Dry nitrogen must spread evenly over the height of a storage chamber with a bay of shelves to the left and one to the right. This part hangs at the rear, midway between them, in front of a flat post. Heights are measured down from the ceiling.

- The chamber is 1270 mm high, and shelves stand at several levels.
- Gas enters through a fixed spigot, 12.6 mm in diameter, that reaches 10.8 mm down.
- Two clips, 12 mm wide, hold the part to the post at 100 and 1100 mm.
- A push-on rubber cap closes the lower end and covers 15 mm of its outside.
- Flow is up to 50 L/min.
- It comes out for flushing and must shed no particles; it is wiped with isopropanol.

Even flow needs holes that resist the gas much more than the pipe does. I take stock 304 tube, 16 × 1.5 mm, whose 13 mm bore slips over the spigot with 0.2 mm all round. What leaks there enters the chamber anyway.

Twenty cross-drillings of 1.5 mm, 60 mm apart, go through both walls and give 40 jets, half aimed at each bay. Their area is 71 mm² against 133 mm² for the bore. At 50 L/min the jets drop roughly 200 Pa, while the velocity head in the tube is about 23 Pa, so top and bottom get nearly the same.

The tube is 1220 mm long and ends about 50 mm above the floor, with room for the cap. The last jet clears the cap by 4 mm, and both clips fall between jets. Sawing and drilling leave burrs, inside the bore too. The ends and jets are deburred and the bore is honed with a flexible brush; then the tube is electropolished, with a cathode through the bore, since the current from outside hardly reaches in. With the cap off, it flushes straight through.

The part in OpenSCAD (millimetres):

```openscad
// Diffuser. z = 0 is the tube's upper end, 1 mm below the ceiling; the tube hangs down from there.

$fn = 96;

DIFFUSER_D = 16;
DIFFUSER_WALL = 1.5;
DIFFUSER_L = 1220;
JET_D = 1.5;
JET_PITCH = 60;
JETS = 20;
eps = 0.1;

module tube() {
    translate([0, 0, -DIFFUSER_L])
        difference() {
            cylinder(d = DIFFUSER_D, h = DIFFUSER_L);
            translate([0, 0, -eps])
                cylinder(r = DIFFUSER_D / 2 - DIFFUSER_WALL, h = DIFFUSER_L + 2 * eps);
        }
}

module jet() {
    rotate([0, 90, 0])
        cylinder(d = JET_D, h = DIFFUSER_D + 2 * eps, center = true);
}

difference() {
    tube();
    for (i = [1 : JETS])
        translate([0, 0, -JET_PITCH * i])
            jet();
}
```
